The soft outside of a mecanum wheel's roller, needed 1,080,000 times a year. Nine rollers share a wheel that must roll as a 60 mm circle on indoor floors without bumps. Their axes stand at 45° to the axle, and their middles lie 24 mm from it, 40° apart. Inside is a hard sleeve, 26.8 mm long, 6 mm thick in the middle and 5 mm at its ends, which turns on a pin and takes the end thrust against wheel lobes 27.3 mm apart. One roller may carry the wheel's whole 9.7 N, and the soft part must not creep along the sleeve.

The rolling circle sets the shape. The middle has to reach from 24 to 30 mm, so it is 12 mm thick. Toward the ends the roller's axis moves away from the axle, and the barrel thins to 8.8 mm to stay on the same circle. At 26.4 mm long, it meets the next roller's share of the circle within about 0.1 mm.

TPE grips the floor and can be moulded straight over the sleeve. That saves pushing on and gluing more than a million treads. The sleeve's thick middle, enclosed by the tread, stops it from sliding off either end.

The tread is 3 mm thick in the middle and 1.9 mm at the ends. It stops 0.2 mm short of the sleeve at each end, so the soft material doesn't rub on the lobes. A 0.5 mm radius rounds the outer edges.

The model, in build123d:

```python
"""Roller tread."""

from build123d import *

ROLLER_D, ROLLER_END_D, ROLLER_L = 12, 8.8, 26.4  # seen along the axle, the nine barrels make the wheel's circle
ROLLER_EDGE_R = 0.5
CORE_L = 26.8
CORE_D = 6
CORE_END_D = 5


def turned(*points):
    """A solid of revolution about z from (radius, z) corners."""
    with BuildPart() as solid:
        with BuildSketch(Plane.XZ):
            with BuildLine():
                Polyline(*points, close=True)
            make_face()
        revolve(axis=Axis.Z)
    return solid.part


def spindle():
    """The core's outside: thickest in the middle, so that the tread can't slide off."""
    return turned((0, -CORE_L / 2), (CORE_END_D / 2, -CORE_L / 2), (CORE_D / 2, 0), (CORE_END_D / 2, CORE_L / 2), (0, CORE_L / 2))


end, r = ROLLER_L / 2, ROLLER_END_D / 2
with BuildPart() as tread:
    with BuildSketch(Plane.XZ) as profile:
        with BuildLine():
            ThreePointArc((r, -end), (ROLLER_D / 2, 0), (r, end))
            Polyline((r, end), (0, end), (0, -end), (r, -end))
        make_face()
        fillet(profile.vertices().group_by(Axis.X)[-1], ROLLER_EDGE_R)
    revolve(axis=Axis.Z)
    add(spindle(), mode=Mode.SUBTRACT)

result = tread.part
```
